- 24 a year.
- Carries the outer edge of a polyurethane track where it leaves the end wheel, and turns with it.
- Datum: a fixed 14 mm pad, z=0. From it stands a steel bush, 9 mm in diameter and 10 mm long, then a flange 13 mm across and 1.5 mm thick, then a screw head 10.5 mm across that ends at z=14.8.
- The track's tooth tips pass 13 mm from the bush's axis, at 1.6 m/s; the track's edge is at z=15.
- The end wheel's flange, 64.5 mm in radius, has its axis 82.9 mm away. A panel's edge lies 16.5 mm away. Beside every second roller a fixed round boss, 28 mm across, rises to z=6; its axis is 28.7 mm away.
- Load: up to 352 N if the robot's edge lands on a stone here. Wet grit, no lubrication.

Acetal runs dry on steel and doesn't rust, so the roller needs no bearing. It is turned from bar.

At 26.5 mm diameter it stands 0.25 mm into the track's path, so it always touches and turns with the belt. It clears the end wheel's flange by 5 mm, but the round boss by only 1.45 mm, so it can't grow much. The bore is 9.1 mm and runs for 9.6 mm on the bush, which leaves 0.4 mm of end play under the flange. A 352 N load over 9 x 9.6 mm presses it at 4.1 MPa, which dry acetal bears at speed only as a short knock.

The tread is wider than the bush, 13.5 mm, to support more of the belt's edge. A recess 13.6 mm across therefore takes the bush's flange and most of the screw's head. Chamfers of 1 mm on the tread spare the belt's teeth.

CAD program (build123d, mm):

```python
"""Roller."""

import math
from build123d import *

ROLLER_D = 26.5
ROLLER_W = 13.5
BUSH_D = 9
BUSH_L = 10
BUSH_FLANGE_D = 13


def chamfered(profile):
    """A lathe profile (r, z) in which each corner with a third figure is chamfered by it."""
    points = []
    for k, (r, z, *size) in enumerate(profile):
        if not size:
            points.append((r, z))
            continue
        for other in (profile[k - 1], profile[(k + 1) % len(profile)]):
            share = size[0] / math.dist((r, z), other[:2])
            points.append((r + (other[0] - r) * share, z + (other[1] - z) * share))
    return points


def half_section(profile):
    return Face(Wire.make_polygon([(r, 0, z) for r, z in chamfered(profile)]))


ROLLER_BORE_R, ROLLER_RECESS_R, ROLLER_FLOAT = BUSH_D / 2 + 0.05, BUSH_FLANGE_D / 2 + 0.3, 0.4
ROLLER_PROFILE = [(ROLLER_BORE_R, 0, 0.3), (ROLLER_D / 2, 0, 1), (ROLLER_D / 2, ROLLER_W, 1), (ROLLER_RECESS_R, ROLLER_W), (ROLLER_RECESS_R, BUSH_L - ROLLER_FLOAT), (ROLLER_BORE_R, BUSH_L - ROLLER_FLOAT)]
profile = ROLLER_PROFILE

with BuildPart() as piece:
    revolve(half_section(profile), Axis.Z)

result = piece.part
```
